- Seals and cushions a round camera window; one ring lies on each face of it.
- The window is 56 mm across and 3 mm thick, of glass or brittle germanium.
- It lies in a metal seat 56.2 mm across and 4.6 mm deep, round a 48 mm opening. A flat metal plate closes the seat from behind.
- The ring must not show in the opening.
- Unheated, damp halls: splashed wash water, frost and summer heat.
- 120 a year.

The seat leaves 4.6 − 3 = 1.6 mm for two rings, so 0.8 mm each. A 1 mm sheet is then squeezed by 20%: enough to seal, and gentle on germanium, which never touches metal on its faces.

The outside is 56 mm, the window's own size, so ring and window drop into the seat together and it centres both. The bore is 51 mm, 1.5 mm back from the opening's edge all round. That leaves a sealing band 2.5 mm wide.

Those 1.5 mm keep the rubber out of view. Rubber keeps its volume, so the band, squeezed to 0.8 mm, spreads to 2.5 / 0.8 = 3.1 mm, and the seat has only 0.1 mm to spare outside it: the rubber moves inward by about 0.5 mm and stays about 1 mm back from the opening's edge. With a 49 mm bore, the band would be 3.5 mm wide, spread to 4.4 mm and show by about 0.3 mm all round.

EPDM stands water, frost and heat. The ring is laser-cut from sheet, and front and back use the same one, so they can't be mixed up.

The model, in CadQuery:

```python
"""Window gasket."""

import cadquery as cq

EYE_D = 48
GLASS = (56, 3)
GASKET_T = 1

bore = EYE_D + 3  # the squeezed rubber spreads inward, and stays out of view
outside = GLASS[0]
height = GASKET_T

result = cq.Workplane("XY").circle(outside / 2).circle(bore / 2).extrude(height)
```
